- Fixed axle for a belt wheel inside an arm; 180 a year.
- Distances run from the inner face of the plate that carries it.
- Plate: groove 12.2 wide and 1.5 deep, with a hole for an M4 screw from outside. Some pins are shifted along the groove, then tightened; none may turn with its screw.
- Wheel: 23 wide, from 4.5 to 27.5. A 688 bearing, 8 × 16 × 5, is flush at each end; its inner ring is 10.6 outside.
- Beyond the wheel there is 9.5 of room.
- The wheel must stay on when the plate is lifted out, and come off for new bearings.
- Belt pull: 42 N at most, 16 from the plate. About 70 rpm.

The axle is a cantilever, turned from C45 bar and ground to 8 h6 for the bearings.

Its foot is 14 mm round with two flats milled 12 mm apart. They stand in the groove, so the pin can slide but not turn. The M4 thread enters from the foot, 7 mm deep.

Between foot and bearing is a shoulder 10 mm in diameter and 1 mm long. It touches only the inner ring and keeps the wide foot off the turning parts.

At the outer end a DIN 471 circlip in a 7.6 mm groove holds the wheel, and pliers release it. The pin ends 2.5 mm beyond the wheel. A second groove of the same size, at the shoulder, gives the grinding wheel its run-out.

That second groove is the weakest section, as the thread reaches it. 42 N × 11.5 mm = 483 N mm on about 40 mm³ gives 12 MPa, so 8 mm is ample.

The part in build123d (millimetres):

```python
"""Idler pin. Origin at the idler's outer face, z toward the plate, whose inner face is at 27.5."""

from build123d import *

UP = (0, 0, 1)
RIGHT = (1, 0, 0)
BACK = (0, 1, 0)
STANDING = (Align.CENTER, Align.CENTER, Align.MIN)
HANGING = (Align.CENTER, Align.CENTER, Align.MAX)
PITCH = {3: 0.5, 4: 0.7, 5: 0.8, 6: 1, 8: 1.25, 10: 1.5, 12: 1.75}
TAP_DRILL = {3: 2.5, 4: 3.3, 5: 4.2, 6: 5, 8: 6.8, 10: 8.5, 12: 10.2}
DRILL_POINT = 0.3  # length of a 118 degree point, in diameters
LEAD_IN = 0.5
ARM_W = 48
ARM_PLATE_T = 6
ARM_PLATE_Z = ARM_W - ARM_PLATE_T
BELT_W = 18
BELT_Z = 26
TRACK_LAND = 1.5
TRACK_W = BELT_W + 2 * TRACK_LAND
TRACK_RIM = 1
WHEEL_W = TRACK_W + 2 * TRACK_RIM
WHEEL_Z = BELT_Z - WHEEL_W / 2
IDLER_BEARING = (8, 16, 5, 10.6)  # 688: bore, outside, width, inner ring
IDLER_PIN_D, IDLER_SHOULDER_D, IDLER_SHOULDER_L, IDLER_PIN_END, IDLER_THREAD_L = 14, 10, 1, 2.5, 7
IDLER_FLATS = 12
IDLER_GROOVE_DEPTH = 1.5
IDLER_FOOT = ARM_PLATE_Z + IDLER_GROOVE_DEPTH - WHEEL_Z
CIRCLIP_GROOVE_D = 7.6
CIRCLIP_GROOVE_W = 0.9


def at(point, axis=UP, x_dir=None):
    """The place whose z axis points along axis."""
    return Location(Plane(point, x_dir=x_dir or (BACK if abs(axis[0]) == 1 else RIGHT if axis[0] == 0 else UP), z_dir=axis))


def across(width):
    return -width / 2, width / 2


def block(x, y, z, mode=Mode.ADD):
    """A box between two values on each axis."""
    with Locations((min(x), min(y), min(z))):
        Box(abs(x[1] - x[0]), abs(y[1] - y[0]), abs(z[1] - z[0]), align=Align.MIN, mode=mode)


def disc(d, z0, z1, mode=Mode.ADD):
    """A round step on the z axis."""
    with Locations((0, 0, min(z0, z1))):
        Cylinder(d / 2, abs(z1 - z0), align=STANDING, mode=mode)


def bore(points, face, d, depth):
    """Flat-bottomed or through holes in the face that looks along face."""
    with Locations(*[at(p, face) for p in points]):
        Cylinder(d / 2, depth, align=HANGING, mode=Mode.SUBTRACT)


def drill(points, face, d, depth):
    """Blind holes that end in the drill's point."""
    bore(points, face, d, depth)
    with Locations(*[at(p, face) * Pos(0, 0, -depth) for p in points]):
        Cone(0, d / 2, DRILL_POINT * d, align=HANGING, mode=Mode.SUBTRACT)


def tap(points, face, m, depth):
    """Blind tapped holes, drilled three pitches deeper than the thread."""
    bore(points, face, m, depth)
    drill(points, face, TAP_DRILL[m], depth + 3 * PITCH[m])


def rims(part, d, z):
    """The round edges of that diameter at that height."""
    return part.edges().filter_by(GeomType.CIRCLE).filter_by(lambda e: abs(e.radius - d / 2) < 0.001 and abs(e.arc_center.Z - z) < 0.001)


with BuildPart() as pin:
    disc(IDLER_PIN_D, WHEEL_W + IDLER_SHOULDER_L, IDLER_FOOT)
    block(across(2 * IDLER_PIN_D), across(IDLER_FLATS), (0, IDLER_FOOT), Mode.INTERSECT)
    disc(IDLER_SHOULDER_D, WHEEL_W, IDLER_FOOT)
    disc(CIRCLIP_GROOVE_D, -CIRCLIP_GROOVE_W, IDLER_FOOT)  # one groove for the circlip, one for the grinding wheel
    disc(IDLER_BEARING[0], 0, WHEEL_W - CIRCLIP_GROOVE_W)  # ground h6, for two 688 bearings
    disc(IDLER_BEARING[0], -IDLER_PIN_END, -CIRCLIP_GROOVE_W)
    chamfer(rims(pin, IDLER_BEARING[0], -IDLER_PIN_END), LEAD_IN)
    tap([(0, 0, IDLER_FOOT)], UP, 4, IDLER_THREAD_L)

result = pin.part
```
